- Drives the crank gear of a walking toy robot from a gearmotor shaft.
- Shaft: 5.4 mm across, with two flats 3.6 mm apart. It ends 6.1 mm beyond the side wall's outer face.
- A 0.5 mm shim lies against the wall. A screw with a 6 mm head closes the shaft's end.
- Mating gear: 25 teeth, module 2, 25 degree pressure angle, teeth thinned by 0.2 mm, at 35 mm centres. With its float it lies between 1.8 and 5.3 mm from the wall.
- Ratio 2.5:1. The centres may come out up to 0.35 mm too close.
- 150 rpm; 0.04 N m when the motor stalls.
- Runs open and dry, indoors.
- 200 a year.

A ratio of 2.5 against 25 teeth gives 10 teeth and a 20 mm pitch circle. At stall the tooth force is 0.04 / 0.01 = 4 N, so laser-cut acetal is strong enough and runs dry.

The teeth are thinned by 0.2 mm like the gear's. The 0.4 mm of backlash lets the centres close by 0.43 mm, more than the 0.35 mm that can occur.

Shim and screw head leave 5.6 mm along the shaft. A thickness of 5 mm lets the pinion float by 0.6 mm. It still covers everything from 1.1 to 5.5 mm off the wall, so the gear's full width stays in mesh wherever both float.

The bore is 5.5 mm with flats 3.7 mm apart, so it slides on by hand. A lead-in on the wall side helps it start.

The model, in build123d:

```python
"""Pinion."""

import math
from build123d import *

M3_HOLE = 3.2
MODULE = 2
PINION_TEETH = 10
PRESSURE_ANGLE = 25
BACKLASH = 0.4                      # lets the centres close by 0.43, where pilots and plays add up to 0.35: the mesh needs no setting
PINION_T = 5                        # fills the shaft's end, and covers the gear wherever both float
PINION_PLAY = 0.1                   # it slides onto the shaft's flats, between a shim and a screw
LEAD_IN = 0.3
SHAFT_D = 5.4
SHAFT_FLATS = 3.6


def polar(centre, radius, angle):
    return (centre[0] + radius * math.cos(math.radians(angle)), centre[1] + radius * math.sin(math.radians(angle)))


def double_d(diameter, flats):
    """A circle with two flats along x."""
    with BuildSketch() as sketch:
        Circle(diameter / 2)
        Rectangle(diameter + 1, flats, mode=Mode.INTERSECT)
    return sketch.sketch


def spur(teeth, module=MODULE, backlash=BACKLASH):
    """Involute teeth, the first on +x; each flank is two arcs, and radial under the base circle."""
    pitch = module * teeth / 2
    base, tip, root = pitch * math.cos(math.radians(PRESSURE_ANGLE)), pitch + module, pitch - 1.25 * module
    roll = lambda r: math.sqrt(max(r * r / base / base - 1, 0))
    involute = lambda r: roll(r) - math.atan(roll(r))
    half = lambda r: math.degrees((math.pi * module - backlash) / 4 / pitch + involute(pitch) - involute(r))
    radii = [base * math.hypot(1, roll(root) + (roll(tip) - roll(root)) * k) for k in (0, 0.35, 0.6, 0.8, 1)]
    with BuildSketch() as sketch:
        with BuildLine():
            for n in range(teeth):
                at = lambda r, hand, n=n: polar((0, 0), r, 360 * n / teeth + hand * half(r))
                for hand in (-1, 1):
                    if root < base:
                        Line(at(root, hand), at(base, hand))
                    ThreePointArc(*[at(r, hand) for r in radii[:3]])
                    ThreePointArc(*[at(r, hand) for r in radii[2:]])
                ThreePointArc(at(tip, -1), at(tip, 0), at(tip, 1))
                ThreePointArc(at(root, 1), polar((0, 0), root, 360 * (n + 0.5) / teeth), at(root, -1, n + 1))
        make_face()
    return sketch.sketch


teeth, bore = spur(PINION_TEETH), double_d(SHAFT_D + PINION_PLAY, SHAFT_FLATS + PINION_PLAY)  # TT shaft, 5.4 with flats 3.6
with BuildPart() as pinion:
    extrude(teeth, amount=PINION_T, dir=(0, 0, 1))
    extrude(bore, amount=PINION_T, mode=Mode.SUBTRACT)
    with Locations((0, 0, PINION_T)):  # lead-in, on the face toward the side wall; z = 0 is the outer face
        CounterSinkHole(M3_HOLE / 2, SHAFT_D / 2 + LEAD_IN, counter_sink_angle=90)

result = pinion.part
```
